Please design the fuselage section between tail cone and centre section of a 2.5 kg survey drone. x runs forward from the propeller hub, z up from the ground.

It meets the tail cone at x = 115 (138 mm wide, z 76 to 183) and the centre section at x = 282 (178 mm wide, z 87 to 217); both must come apart for repair. The centre section brings a spigot 11 mm long, 2.3 mm under the skin. A removable cover closes the back, ±50 mm wide at x = 127 and ±70 from x = 172 forward. The sides fair into the wing roots at y = ±123, trailing edge at x = 178, z = 161.

The equipment floor ends on two M3 points at x = 178, y = ±24, z = 126. A tail skid takes M2.5 screws at x = 128 and 178, y = ±11.5. Its sole at z = 0, x = 54 to 118, brings 190 N upward and 57 N sideways on landing; its heel bears under the tail cone at x = 58 to 76, after 0.3 mm of play. Used outdoors on dry days. We need 60 a year.

The shape is a double-curved shell with wing fairings, floor posts and screw bosses. At 60 a year moulds do not pay, so I sinter it in PA12, standing on its tail spigot.

The skin is 0.9 mm. Toward the tail cone it ends in a spigot 11 mm long with a 1 mm wall. Toward the centre section it has a 2 mm rim that slides over the neighbour's spigot with 0.3 mm of play. Four M2.5 screws hold each joint.

The skid decides the inside. Its 57 N acts about 77 mm under the keel, which makes 4.4 N m. Over the 23 mm between the screw rows that is 190 N a row, too much for bare skin. So a frame 1.2 mm thick rises 18 mm over the keel at each pair of screws and leads the load into the sides. A stringer runs along the keel.

The sole's middle, x = 86, lies between the heel and the screws, so once the heel bears, the 190 N press the skid against tail cone and keel. Until its 0.3 mm of play closes, the skid tips over the edge of its rear foot, x = 119, and pulls on the front pair with up to 190 x 33 / 59 = 106 N, 53 N a screw. With the 95 N a screw from the tilt that makes 148 N. The insert, 3.5 mm thick and 4 mm long, spreads them over 44 mm² of PA12, which is 3.4 MPa and little for it. The 57 N act 67 mm behind the middle of the screws and also twist the skid with 3.8 N m. Over the 50 mm between the pairs that is 76 N; with half of the 57 N the rear pair takes 105 N sideways. That is little for two M2.5 screws, and it runs in the plane of their frame.

The opening in the back has a ledge 10 mm wide, sunk 2.3 mm, for the cover.

The model, in build123d:

```python
"""Rear fuselage."""

import math
from bisect import bisect
from functools import cache
from build123d import *

HULL = [  # x, half width, keel, widest line, crown, fullness above and below (2 is an ellipse)
    (44, 34, 72, 106, 140, 2, 2),
    (62, 38, 72, 110, 149, 2, 2),
    (86, 49, 74, 122, 166, 2.4, 1.9),
    (115, 69, 76, 140, 183, 3, 1.8),
    (150, 82, 79, 152, 193, 3.4, 1.8),
    (200, 87, 82, 158, 203, 3.5, 1.8),
    (282, 89, 87, 160, 217, 3.3, 1.8),
    (400, 89, 93, 161, 229, 2.7, 1.8),
    (490, 86, 98, 161, 230, 2.4, 1.8),
    (574, 79, 101, 159, 224, 2.3, 1.8),
    (694, 66, 103, 154, 208, 2.2, 1.9),
    (780, 54, 103, 148, 194, 2.1, 2),
    (858, 41, 103, 141, 179, 2, 2),
    (930, 26, 105, 131, 157, 2, 2),
    (970, 14, 110, 124, 138, 2, 2),
    (1000, 4, 115, 119, 123, 2, 2),
]
TAIL_SEAM = 115
REAR_SEAM = 282
WALL = 0.9
RIM, LIP, LAP, FIT = 2, 1, 11, 0.3  # rim of a mouth, spigot's wall, its length and its play
SPIGOT, BORE = RIM + FIT, RIM + FIT + LIP  # depths under the skin
LEAD_IN = 0.6  # chamfer on the mouth
SCREW_BACK, SINK = 6, 0.1  # a seam's screws from its edge; their heads under the skin
INSERT_TOP = RIM + SINK  # inserts stand proud of the spigots, so that a screw clamps its rim on brass
HATCH_Z = 169
REAR_COVER = [(127, 50), (172, 70), (300, 70)]  # half outline
LEDGE = 10
KEEL_YS = (0,)
SEAM = (0.7, 0.3)
REAR_RING = 212
ROOT_Y = 123
TIP_Y = 492
ROOT = (ROOT_Y, (545, 157), (214, 159), (178, 161), 36)  # y; x and z of leading edge, hinge and trailing edge; thickness
TIP = (TIP_Y, (332, 181), (240, 188), (211, 191), 14)
CAMBER, EDGE = 0.01, 1.2  # of the run to the hinge; thickness of the trailing edge
STUB = [(ROOT_Y, 0), (106, 0), (91, 0.8), (72, 6)]  # y and swell of the root fairing
SKID_XS = (128, 178)
SKID_SCREW_Y = 11.5
SKID_FRAME = 18  # height of the frames over the feet
FLOOR_Z = 126
FLOOR_SCREWS = [(x, s * y) for x, y in ((178, 24), (598, 28)) for s in (1, -1)]
LOW, HIGH = 50, 290  # heights that lie clear below and above the fuselage
DOWN = (Align.CENTER, Align.CENTER, Align.MAX)


def polar(r, angle):
    return r * math.cos(math.radians(angle)), r * math.sin(math.radians(angle))


def mix(a, b, share):
    return a + (b - a) * share


def block(x0, x1, y0, y1, z0, z1):
    return Solid.make_box(x1 - x0, y1 - y0, z1 - z0, Plane((x0, y0, z0)))


def rod(d, start, end):
    way = Vector(end) - Vector(start)
    return Solid.make_cylinder(d / 2, way.length, Plane(start, z_dir=way))


def mirrored(place, turn="y"):
    """The place of the right-hand copy of a piece that is symmetric across its own axis `turn`."""
    p, flip = Plane(place), lambda v: Vector(v.X, -v.Y, v.Z)
    return Plane(flip(p.origin), flip(p.x_dir) * (-1 if turn == "x" else 1), flip(p.z_dir) * (-1 if turn == "z" else 1)).location


def lowered(seats, depth):
    return [s * Pos(0, 0, -depth) for s in seats]


def both(places, turn="y"):
    return [*places, *(mirrored(p, turn) for p in places)]


def hull_slope(k):
    a, b, c = HULL[max(k - 1, 0)], HULL[k], HULL[min(k + 1, len(HULL) - 1)]
    if a is b or b is c:
        return [(v - u) / (c[0] - a[0]) for u, v in zip(a, c)]
    h, g = b[0] - a[0], c[0] - b[0]
    return [((v - u) / h * g + (w - v) / g * h) / (h + g) for u, v, w in zip(a, b, c)]


@cache
def hull_row(x):
    """The row at x, on smooth curves through the listed ones."""
    k = min(max(bisect([r[0] for r in HULL], x) - 1, 0), len(HULL) - 2)
    h = HULL[k + 1][0] - HULL[k][0]
    t = (x - HULL[k][0]) / h
    return [(1 + 2 * t) * (1 - t) ** 2 * a + t * (1 - t) ** 2 * h * p + t * t * (3 - 2 * t) * b + t * t * (t - 1) * h * q
            for a, b, p, q in zip(HULL[k], HULL[k + 1], hull_slope(k), hull_slope(k + 1))]


def skin_point(x, angle):
    """Angles run from the left side (0) over the crown (90) to the right side (180)."""
    _, half, keel, mid, crown, above, below = hull_row(x)
    c, s = polar(1, angle)
    n, high = (above, crown - mid) if s > 0 else (below, mid - keel)
    r = (abs(c) ** n + abs(s) ** n) ** (-1 / n)
    return Vector(x, half * r * c, mid + high * r * s)


def skin_normal(x, angle):
    return (skin_point(x, angle + 1) - skin_point(x, angle - 1)).cross(skin_point(x + 1, angle) - skin_point(x - 1, angle)).normalized()


def hull_point(x, angle, depth):
    n = skin_normal(x, angle)
    return skin_point(x, angle) - Vector(0, n.Y, n.Z) * (depth / (n.Y ** 2 + n.Z ** 2))


def hull_wire(x, depth):
    left = [hull_point(x, 90 - 10 * k, depth) for k in range(19)]
    right = [Vector(p.X, -p.Y, p.Z) for p in reversed(left)]
    top, keel = Vector(0, (left[1] - left[0]).length, 0), Vector(0, -(left[-1] - left[-2]).length, 0)
    return Wire([Edge.make_spline(points, ways, parameters=list(range(19)), scale=False) for points, ways in ((left, [top, keel]), (right, [keel, top]))])


@cache
def hull(x0, x1, depth=0):
    """The body that lies `depth` under the skin, between two stations."""
    x0, x1 = sorted((x0, x1))
    steps = max(round((x1 - x0) / (12 if x0 < 200 or x1 > 900 else 30)), 2)
    return Solid.make_loft([hull_wire(mix(x0, x1, k / steps), depth) for k in range(steps + 1)])


def seat(x, angle):
    """A place on the skin, with z pointing out of it."""
    n = skin_normal(x, angle)
    return Plane(skin_point(x, angle), Vector(1, 0, 0) - n * n.X, n).location


def angle_where(test, low, high):
    for _ in range(30):
        middle = (low + high) / 2
        low, high = (low, middle) if test(middle) else (middle, high)
    return low


def seat_above(x, y):
    return seat(x, angle_where(lambda a: skin_point(x, a).Y < y, 0, 180))


def seat_below(x, y):
    return seat(x, angle_where(lambda a: skin_point(x, a).Y > y, -90, 0))


REAR_SEATS = both([seat(REAR_SEAM - SCREW_BACK, a) for a in (27, -50)])
TAIL_SEATS = both([seat(TAIL_SEAM - SCREW_BACK, a) for a in (40, -45)])
REAR_COVER_SEATS = both([seat_above(198, REAR_COVER[1][1] - 5), seat_above(REAR_COVER[0][0] + 5, 28)])
SKID_SEATS = both([seat_below(x, SKID_SCREW_Y) * Pos(0, 0, INSERT_TOP) for x in SKID_XS])


def half_thickness(share, thick):
    """NACA four-digit thickness, with a blunt trailing edge."""
    return 5 * thick * (0.2969 * math.sqrt(share) - 0.126 * share - 0.3516 * share ** 2 + 0.2843 * share ** 3 - 0.1036 * share ** 4) + EDGE / 2 * share


def foil_point(foil, u, side, depth=0):
    """u runs from the leading edge (0) to the hinge (1); side is 1 above, -1 below and 0 on the camber line."""
    y, lead, hinge, trail, thick = foil
    run, chord = lead[0] - hinge[0], lead[0] - trail[0]
    half = half_thickness(u * run / chord, thick)
    slope = (half_thickness((u * run + 0.1) / chord, thick) - half) / 0.1
    camber = 4 * CAMBER * run * u * (1 - u)
    return Vector(lead[0] - u * run, y, mix(lead[1], hinge[1], u) + camber + side * (half - depth * math.hypot(1, 1.15 * slope)))


def span_share(y):
    return (y - ROOT_Y) / (TIP_Y - ROOT_Y)


def wing_point(y, u, side, depth=0):
    return mix(foil_point(ROOT, u, side, depth), foil_point(TIP, u, side, depth), span_share(y))


def trailing_point(y):
    return Vector(mix(ROOT[3][0], TIP[3][0], span_share(y)), y, mix(ROOT[3][1], TIP[3][1], span_share(y)))


def foil_wire(foil):
    shares = [(k / 14) ** 2 for k in range(15)]
    points = [foil_point(foil, u, 1) for u in reversed(shares)] + [foil_point(foil, u, -1) for u in shares[1:]]
    trail = [Vector(foil[3][0], foil[0], foil[3][1] + s * EDGE / 2) for s in (-1, 1)]
    return Wire([Edge.make_spline(points, parameters=list(range(29))), *Wire.make_polygon([points[-1], *trail, points[0]], close=False).edges()])


def room_wire(point, first, last=1):
    """The outline of a hollow between two shares of the chord; point(u, side) gives its upper and lower face."""
    shares = [mix(math.sqrt(first), math.sqrt(last), k / 12) ** 2 for k in range(13)]
    top, bottom = [point(u, 1) for u in reversed(shares)], [point(u, -1) for u in shares]
    steps = list(range(13))
    return Wire([Edge.make_spline(top, parameters=steps), Edge.make_line(top[-1], bottom[0]), Edge.make_spline(bottom, parameters=steps), Edge.make_line(bottom[-1], top[0])])


def foil_room(foils, depth, first, last=1):
    return Solid.make_loft([room_wire(lambda u, side: foil_point(f, u, side, depth), first, last) for f in foils])


def stub_foil(y, swell):
    lead, hinge, trail = ([mix(a, b, span_share(y)) for a, b in zip(p, q)] for p, q in zip(ROOT[1:4], TIP[1:4]))
    return y, (lead[0] + swell, lead[1]), hinge, (trail[0] - swell, trail[1]), mix(ROOT[4], TIP[4], span_share(y)) + 2 * swell


def with_mirror(*solids):
    return [*solids, *(s.mirror(Plane.XZ) for s in solids)]


INSERTS = {2: 3, 2.5: 4, 3: 4, 4: 6}  # thread and length of the heat-set inserts
HEADS = {2: 4.5, 2.5: 5.6, 3: 6.7, 4: 9}  # ISO 10642
CLEARANCES = {2: 2.4, 2.5: 2.9, 3: 3.4, 4: 4.5}  # ISO 273, medium


def countersinks(seats, d, depth=2.4):
    with Locations(*(s * Pos(0, 0, -SINK) for s in seats)):
        CounterSinkHole(CLEARANCES[d] / 2, HEADS[d] / 2, depth, 90)


def insert_holes(seats, d, depth=0, through=3):
    """Seats for inserts whose tops lie `depth` under the places, with room for the screws' tips."""
    with Locations(*(s * Pos(0, 0, 0.5 - depth) for s in seats)):
        Cylinder((d + 1) / 2, INSERTS[d] + 0.5, align=DOWN, mode=Mode.SUBTRACT)
        Cylinder(d / 2 + 0.1, INSERTS[d] + 0.5 + through, align=DOWN, mode=Mode.SUBTRACT)


def seam_bosses(seats):
    with Locations(*(s * Pos(0, 0, -SPIGOT - 0.6) for s in seats)):
        Cylinder(3.6, 4.4, align=DOWN)
    insert_holes(seats, 2.5, INSERT_TOP)


def spigot(seam, way):
    return hull(seam - 3 * way, seam + LAP * way, SPIGOT)


def mouth(seam, way):
    return hull(seam - way, seam + (LAP + 2) * way, RIM)


def mouth_lead_in(seam, way):
    add(Solid.make_loft([hull_wire(seam - 0.1 * way, RIM - LEAD_IN), hull_wire(seam + 1.2 * way, RIM + 0.1)], True), mode=Mode.SUBTRACT)


def posts(places):
    return [rod(7.5, (x, y, LOW), (x, y, FLOOR_Z)) for x, y in places]


def stringers(x0, x1, ys, z0, z1, high=3.6):
    return [block(x0, x1, y - 0.8, y + 0.8, z0, z1) - hull(x0 - 1, x1 + 1, high) for y in ys]


@cache
def stub():
    return Solid.make_loft([foil_wire(stub_foil(*row)) for row in STUB])


def stubs(x0, x1):
    return with_mirror(*(stub() & block(x0, x1, 0, 200, LOW, HIGH)).solids())


def stub_rooms(x0, x1):
    room = foil_room([stub_foil(y - 1.2, swell) for y, swell in STUB[:-1]] + [stub_foil(STUB[-1][0] - 2, STUB[-1][1])], WALL + 0.05, 0.02)
    return with_mirror(*(room & block(x0, x1, 0, 200, LOW, HIGH)).solids())


def rear_cover_prism(inset):
    with BuildPart() as prism:
        with BuildSketch(Plane.XY.offset(HATCH_Z)) as outline:
            Polygon(*[(x, -y) for x, y in REAR_COVER], *reversed(REAR_COVER), align=None)
            fillet(outline.vertices().filter_by(lambda v: v.X < REAR_SEAM), 16)
            if inset:
                offset(amount=-inset)
        extrude(amount=80)
    return prism.part


def ring_seam(x, z0, z1, wide=SEAM[0], deep=SEAM[1]):
    return block(x - wide / 2, x + wide / 2, -ROOT_Y, ROOT_Y, z0, z1) - hull(x - 3, x + 3, deep)


def nose_radius(y):
    return wing_point(y, 1, 1).Z - wing_point(y, 1, 0).Z


def elevon_wire(y, depth=0, ahead=None):
    """The elevon's section, or the hollow `depth` inside it; `ahead` gives it a square nose that long."""
    hinge, r = wing_point(y, 1, 0), nose_radius(y)
    share = (r - depth - EDGE / 2 + (0.2 if depth else 0)) / (r - EDGE / 2)
    end, half = mix(hinge, trailing_point(y), share), EDGE / 2 - (0.2 if depth else 0)
    top, bottom = hinge + Vector(0, 0, r - depth), hinge - Vector(0, 0, r - depth)
    tail = [bottom, end - Vector(0, 0, half), end + Vector(0, 0, half), top]
    if ahead:
        return Wire.make_polygon([*tail, top + Vector(ahead, 0, -0.4), bottom + Vector(ahead, 0, 0.2)])
    return Wire([Edge.make_three_point_arc(top, hinge + Vector(r - depth, 0, 0), bottom), *Wire.make_polygon(tail, close=False).edges()])


with BuildPart() as rear:
    add([hull(TAIL_SEAM, REAR_SEAM), spigot(TAIL_SEAM, -1)])
    add(stubs(TAIL_SEAM, REAR_SEAM))
    with BuildPart(mode=Mode.SUBTRACT):
        add(hull(TAIL_SEAM + 2, REAR_SEAM - LAP - 1, WALL))
        add(rear_cover_prism(-2), mode=Mode.SUBTRACT)  # stock for the cover's ledge
        add([hull(TAIL_SEAM - LAP - 1, REAR_SEAM - LAP, BORE), mouth(REAR_SEAM, -1)])
        add(stub_rooms(TAIL_SEAM, REAR_SEAM - 1.5))
        add(with_mirror(Solid.make_loft([elevon_wire(y, 1.2, 9) for y in (STUB[-1][0], ROOT_Y - 1.6)], True)))
        add(posts(FLOOR_SCREWS[:2]), mode=Mode.SUBTRACT)
        add(stringers(TAIL_SEAM + 1, REAR_SEAM - LAP - 2, KEEL_YS, LOW, FLOOR_Z), mode=Mode.SUBTRACT)
        add([block(x - 0.6, x + 0.6, -ROOT_Y, ROOT_Y, LOW, hull_row(x)[2] + SKID_FRAME) for x in SKID_XS], mode=Mode.SUBTRACT)  # frames over the tail skid's feet
        with Locations(*lowered(SKID_SEATS, INSERT_TOP)):
            Cylinder(3.6, 11, mode=Mode.SUBTRACT)
        add(ring_seam(REAR_RING, HATCH_Z, HIGH, 2, WALL + 2 * SEAM[1]), mode=Mode.SUBTRACT)
    add(ring_seam(REAR_RING, HATCH_Z + 6, HIGH), mode=Mode.SUBTRACT)
    insert_holes(SKID_SEATS, 2.5, INSERT_TOP, through=0.5)
    add([rear_cover_prism(0) - hull(TAIL_SEAM, REAR_SEAM + 2, SPIGOT), rear_cover_prism(LEDGE)], mode=Mode.SUBTRACT)
    insert_holes([Pos(x, y, FLOOR_Z) for x, y in FLOOR_SCREWS[:2]], 3)
    mouth_lead_in(REAR_SEAM, -1)
    countersinks(REAR_SEATS, 2.5)
    seam_bosses(TAIL_SEATS + REAR_COVER_SEATS)

result = rear.part
```
